A folding propeller has two blades, each turning on a hardened shoulder screw. The screw's lower end is held in a hub. This part holds its upper end, so that the screw cannot tilt under the blade's pull.

From the motor's axis:
- The shoulders are 6 mm in diameter, at x = ±41. Their heads sit on this part, and the shoulder leaves 3 mm for it.
- Four M4 screws on a 30 mm circle, at 45° to the x axis, clamp it to the hub's block, which is 30 mm wide.
- Each blade pulls outward with 2 kN at 4,200 rpm; about half of that comes here.
- Blade roots, rounded to a 12 mm radius about each screw, swing below it.

Any cap must fit any hub without matching. It works outdoors in spray. With six on a drone, 144 are made a year.

The pull is in the plane of the part, so a flat plate is enough. It is laser-cut from 3 mm 6061-T6, the thickness that the shoulder leaves, and anodised against spray.

A laser does not cut a bearing hole, so the pivots' holes are cut undersize, then drilled and reamed to 6.03 mm in a jig. The jig also holds them to a position of 0.05 mm, which makes caps interchangeable. Their upper edges get a 0.5 mm chamfer, to clear the radius under the screw's head.

The outline follows its neighbours: 30 mm wide over the block, and rounded to 12 mm about each pivot. The weakest section is across the 14.03 mm centre hole, where (30 − 14) × 3 = 48 mm² carry 1 kN: 21 MPa. Below the chamfer, the bearing pressure at a pivot is 1,000 / (6 × 2.5) = 67 MPa. Both are far below yield.

The model, in CadQuery:

```python
"""Hub cap."""

import cadquery as cq

CLEAR = {3: 3.4, 4: 4.5, 5: 5.5, 6: 6.6, 8: 8.5}
LEAD_IN = 0.5
HUB_PCD = 30
PIVOT_R = 41
HUB_W = 30
HUB_BLOCK = 28
HUB_CAP_T = 3
PILOT_HOLE = 14.03
PIVOT_HOLE = 6.03
ROOT_R = 12

cap = (
    cq.Workplane("XY")
    .moveTo(-HUB_BLOCK, -HUB_W / 2)
    .lineTo(HUB_BLOCK, -HUB_W / 2)
    .lineTo(PIVOT_R, -ROOT_R)
    .threePointArc((PIVOT_R + ROOT_R, 0), (PIVOT_R, ROOT_R))
    .lineTo(HUB_BLOCK, HUB_W / 2)
    .lineTo(-HUB_BLOCK, HUB_W / 2)
    .lineTo(-PIVOT_R, ROOT_R)
    .threePointArc((-PIVOT_R - ROOT_R, 0), (-PIVOT_R, -ROOT_R))
    .close()
    .extrude(HUB_CAP_T)
)

# Pivot holes, with a lead-in on top
cap = (
    cap.faces(">Z")
    .workplane(origin=(0, 0, 0))
    .pushPoints([(-PIVOT_R, 0), (PIVOT_R, 0)])
    .hole(PIVOT_HOLE)
    .faces(">Z")
    .edges(cq.selectors.RadiusNthSelector(0))
    .chamfer(LEAD_IN)
)

# Pilot hole and hub screws
cap = (
    cap.faces(">Z")
    .workplane(origin=(0, 0, 0))
    .hole(PILOT_HOLE)
    .faces(">Z")
    .workplane(origin=(0, 0, 0))
    .polarArray(HUB_PCD / 2, 45, 360, 4)
    .hole(CLEAR[4])
)

result = cap
```
